Three servo motors drive a robot's wrist from behind its elbow. This part closes the gear case there and holds them. Datum: the roll axis, with angles clockwise from the top, seen from behind.

- Motor axes: one on the datum, one at 151.25 mm and 31°, one at 145 mm and 84°. The first motor stands on a spacer with the same square and pilot, but no O-ring towards this part.
- Each motor is 130 mm square and 12 kg, with a 110 mm pilot 5 mm high, four M8 screws on a 145 mm circle, and an O-ring just outside the pilot.
- The outer two must come out with their 107.5 mm pinions on.
- The case has M8 threads at 115 mm radius (160, 215, 265, 320°), and at 78 mm round the second axis (−30, 60°) and the third (60, 150°). Its 6 mm dowels are at 115 mm (175, 305°). Its outline is a belt round radii of 123 mm on the datum and 88 mm on the other two axes.
- Oil inside needs a filler and a drain. Peak pinion torque is 36 N m.
- 1,500 a year.

The motors nearly touch, so their angle matters. All are turned by 30° anticlockwise, seen from behind, which brings neighbouring sides parallel and leaves just over 2 mm between the squares.

Each motor seat is a 110 mm hole right through, so a pinion passes with 1.25 mm all round. The narrowest web between two seats is 22 mm, and between a seat and its own screws 13.5 mm. At 14 mm thick, the plate gives the M8 motor screws 1.75 diameters of thread, and its flat outer face seals against the O-rings. The screws' threads open into the oil outside the O-rings, so they get a threadlocker that also seals. Flange sealant closes the joints with the case and the spacer.

The outline wraps the three axes like a belt, with nothing outside the case. Sand casting in A356 gives that outline and the rough holes at low weight behind the elbow. Both faces are then milled. The three seats are bored in one set-up, and the dowel holes in the other face are placed from them, because together they fix the pinions' distances from the wheels on the datum. One dowel has a hole and the other a slot. Two M12 × 1.5 threads take the oil plugs.

CAD program (build123d, mm):

```python
"""Motor plate. x is forward, y to the robot's left and z up, from the elbow; the roll axis, the brief's datum, runs along x at z = 225. J4 and J5 are the second and third motor."""

import math
from collections import namedtuple
from functools import cache
from build123d import *

X, Y, Z = Vector(1, 0, 0), Vector(0, 1, 0), Vector(0, 0, 1)
ORIGIN = Vector(0, 0, 0)
ROLL = Vector(0, 0, 225)  # the roll axis, above the elbow
DRAFT = math.tan(math.radians(1.5))
STOCK = 4  # height of the milling cuts; the casting has 3 mm to lose on each face
LEAD = 0.8  # lead-in chamfer of seats
PITCH = {3: 0.5, 4: 0.7, 5: 0.8, 6: 1, 8: 1.25, 10: 1.5, 12: 1.75, 16: 2, 20: 2.5, 24: 3}
CLEAR = {3: 3.4, 4: 4.5, 5: 5.5, 6: 6.6, 8: 9, 10: 11, 12: 13.5, 16: 17.5, 20: 24}
Holes = namedtuple("Holes", "points way d depth kind pitch", defaults=("drilled", None))
Seat = namedtuple("Seat", "at way d high bore fit", defaults=(0, False))
Flat = namedtuple("Flat", "at way along long wide high", defaults=(2 * STOCK,))
Slot = namedtuple("Slot", "at way along d depth")
SLOT_FLOAT = 1


def plan(z):
    return Plane.XY.offset(z)


def front(x):
    return Plane.YZ.offset(x)


def facing(at, way):
    """The plane through at that looks along way; its own x is up, or forward if it lies level."""
    return Plane(at, x_dir=X if abs(way.Z) > 0.9 else Z - way * way.Z, z_dir=way)


def ring(at, way, r, angles, first=0):
    """Points on a circle: so many at even steps, or at the given angles."""
    angles = [360 * k / angles for k in range(angles)] if isinstance(angles, int) else angles
    return [facing(at, way).from_local_coords(Vector(r, 0, 0).rotate(Axis.Z, first + a)) for a in angles]


def outline(points, plane):
    """A closed outline through (u, v) or (u, v, corner radius)."""
    with BuildSketch(plane, mode=Mode.PRIVATE) as sketch:
        Polygon(*[p[:2] for p in points], align=None)
        for u, v, *radius in points:
            if radius:
                fillet(sketch.vertices().sort_by_distance((u, v, 0))[0], radius[0])
    return sketch.sketch


def belt(circles, plane, inset=0):
    """The outline of a belt laid anticlockwise round circles (u, v, radius); a negative radius is a hollow."""
    circles = [(Vector(u, v), r - inset) for u, v, r in circles]
    pairs = list(zip(circles, circles[1:] + circles[:1]))
    leaves = [math.atan2((b - a).Y, (b - a).X) - math.acos((p - q) / (b - a).length) for (a, p), (b, q) in pairs]
    with BuildSketch(plane, mode=Mode.PRIVATE) as sketch:
        with BuildLine():
            for k, ((a, p), (b, q)) in enumerate(pairs):
                wrap = (leaves[k] - leaves[k - 1]) % math.copysign(math.tau, p)
                ways = [Vector(math.cos(t), math.sin(t)) for t in (leaves[k - 1], leaves[k - 1] + wrap / 2, leaves[k])]
                ThreePointArc(*[a + w * p for w in ways])
                Line(a + ways[2] * p, b + ways[2] * q)
        make_face()
    return sketch.sketch


def drafted(circles, view, start, end, parting=None, edge=0):
    """A belt's outline drawn from start to end, widest at the parting; its ends away from the parting are rounded."""
    parting = start if parting is None else parting
    with BuildPart(mode=Mode.PRIVATE) as block:
        loft([belt(circles, view(h), abs(h - parting) * DRAFT) for h in sorted({start, parting, end})], ruled=True)
        if edge:
            fillet([e for h in {start, end} - {parting} for e in block.edges() if abs(view(h).to_local_coords(e.center()).Z) < 0.01], edge)
    return block.part


def turned(profile, at=ORIGIN, way=Z, mode=Mode.ADD):
    """Revolves (radius, height) about way through at."""
    across = facing(at, way).x_dir
    return revolve(outline(profile, Plane(at, x_dir=across, z_dir=across.cross(way))), Axis(at, way), mode=mode)


def slab(circles, view, start, end, mode=Mode.ADD):
    return extrude(belt(circles, view(start)), abs(end - start), dir=(view(end).origin - view(start).origin).normalized(), mode=mode)


def brick(x0, x1, y0, y1, z0, z1, mode=Mode.ADD):
    with Locations(((x0 + x1) / 2, (y0 + y1) / 2, (z0 + z1) / 2)):
        return Box(abs(x1 - x0), abs(y1 - y0), abs(z1 - z0), mode=mode)


def core_hole(holes):
    """Diameter and full depth of the hole that is drilled for a tap."""
    pitch = holes.pitch or PITCH[holes.d]
    return round(holes.d - pitch + 0.01, 1), holes.depth + 2 * pitch


def cutters(cut):
    """What a flat, a slot, a seat or a set of holes takes away."""
    with BuildPart(mode=Mode.PRIVATE) as tool:
        if isinstance(cut, Flat):
            brick(-cut.long / 2, cut.long / 2, -cut.wide / 2, cut.wide / 2, 0, cut.high)
            planes = [Plane(cut.at, x_dir=cut.along, z_dir=cut.way)]
        elif isinstance(cut, Slot):
            slab([(s * SLOT_FLOAT, 0, cut.d / 2) for s in (-1, 1)], plan, 0, -cut.depth)
            planes = [Plane(cut.at, x_dir=cut.along, z_dir=cut.way)]
        elif isinstance(cut, Seat):
            r, h = cut.d / 2, cut.high
            turned([(0, 0), (r, 0), *([(r, h - LEAD), (r + 2 * LEAD, h + LEAD), (0, h + LEAD)] if cut.fit else [(r, h), (0, h)])])
            planes = [facing(cut.at, cut.way)]
        else:
            end = [(0, -cut.depth)]
            if cut.kind == "tapped":
                d, deep = core_hole(cut)
                end = [(d / 2, -cut.depth), (d / 2, -deep), (0, -deep - d / 2 * math.tan(math.radians(20)))]
            turned([(0, 0), (cut.d / 2, 0), (cut.d / 2, -cut.depth), *end])
            planes = [facing(p, cut.way) for p in cut.points]
    return [plane.location * tool.part.solid() for plane in planes]


def machine(*cuts):
    """Takes flats, slots and seats, then holes, off the piece being built. A dictionary holds the cuts by set-up."""
    cuts = [c for cut in cuts for c in (sum(cut.values(), []) if isinstance(cut, dict) else [cut])]
    faces = [[cut] for cut in cuts if isinstance(cut, (Flat, Slot)) or isinstance(cut, Seat) and cut.bore]
    spots = [cut for cut in cuts if isinstance(cut, Seat) and not cut.bore]
    for group in filter(None, [*faces, spots, [cut for cut in cuts if isinstance(cut, Holes)]]):
        add([tool for cut in group for tool in cutters(cut)], mode=Mode.SUBTRACT)


def hole_and_slot(dowels):
    """For two dowels that are tight in the other piece: a hole, and a slot that points at it and takes up the scatter of their distance"""
    first, second = dowels.points
    return [dowels._replace(points=[first]), Slot(second, dowels.way, (second - first).normalized(), dowels.d, dowels.depth)]


Motor = namedtuple("Motor", "square flange_t long cap_d cap_l pilot_d shaft_d shaft_l collar key_l screw screw_r ring_d")
SMALL = Motor(130, 12, 168, 96, 42, 110, 24, 49, 16, 25, 8, 72.5, 114)


def motor_holes(motor, at, way, turn=0, deep=None, kind="tapped"):
    return Holes(ring(at, way, motor.screw_r, 4, 45 + turn), way, motor.screw, deep or 2 * motor.screw, kind)


FOREARM_REAR = -148
WRIST_MODULE, PINION_TEETH, WHEEL_TEETH, PINION_ANGLES, MOTOR_TURN = 2.5, 41, (80, 75), (31, 84), 30
J4_MOTOR, J5_MOTOR = (ring(ROLL, X, WRIST_MODULE * (PINION_TEETH + teeth) / 2, (angle,))[0] for teeth, angle in zip(WHEEL_TEETH, PINION_ANGLES))
WHEEL_SCREW_R = 115
WHEEL_CASE_R = 123


def gear_case(wheel, pinion, reach=1.0):
    return [(0, ROLL.Z, wheel)] + [(p.Y * reach, ROLL.Z + (p.Z - ROLL.Z) * reach, pinion) for p in (J4_MOTOR, J5_MOTOR)]


GEAR_COVER_HOLES = Holes(ring(ROLL + X * FOREARM_REAR, X, WHEEL_SCREW_R, (160, 215, 265, 320)) + ring(J4_MOTOR + X * FOREARM_REAR, X, 78, (-30, 60)) + ring(J5_MOTOR + X * FOREARM_REAR, X, 78, (60, 150)), -X, 8, 18, "tapped")
GEAR_COVER_DOWELS = Holes(ring(ROLL + X * FOREARM_REAR, X, WHEEL_SCREW_R, (175, 305)), -X, 6, 10, "reamed")
PLATE_T = 14
MOTOR_X = FOREARM_REAR - PLATE_T
MOTOR_PLATE_HOLES = [motor_holes(SMALL, p + X * MOTOR_X, -X, MOTOR_TURN, PLATE_T, "tapped through") for p in (J4_MOTOR, J5_MOTOR, ROLL)]
GEAR_CASE_PLUGS = Holes(ring(ROLL + X * MOTOR_X, X, 92, (165, 315)), -X, 12, PLATE_T, "tapped through", 1.5)  # drain and filler of the oil bath
MOTOR_PLATE_CUTS = {
    "inner": [Flat(Vector(FOREARM_REAR, -55, 272), X, Y, 370, 352, STOCK), *hole_and_slot(GEAR_COVER_DOWELS._replace(way=X, depth=8)), Holes(GEAR_COVER_HOLES.points, X, CLEAR[8], PLATE_T)],
    "outer": [Flat(Vector(MOTOR_X, -55, 272), -X, Y, 370, 352, STOCK), *[Seat(p + X * (FOREARM_REAR + 0.5), -X, SMALL.pilot_d, PLATE_T + 0.5, 102, True) for p in (J4_MOTOR, J5_MOTOR, ROLL)], *MOTOR_PLATE_HOLES, GEAR_CASE_PLUGS]}


@cache
def motor_plate_skin():
    with BuildPart() as skin:
        add(drafted(gear_case(WHEEL_CASE_R, 88), front, FOREARM_REAR + 3, MOTOR_X - 3))
        for p in (J4_MOTOR, J5_MOTOR, ROLL):
            turned([(0, FOREARM_REAR + 3), (51, FOREARM_REAR + 3), (52, MOTOR_X - 3), (0, MOTOR_X - 3)], p, X, Mode.SUBTRACT)
    return skin.part


with BuildPart() as plate:
    add(motor_plate_skin())
    machine(MOTOR_PLATE_CUTS)

result = plate.part
```
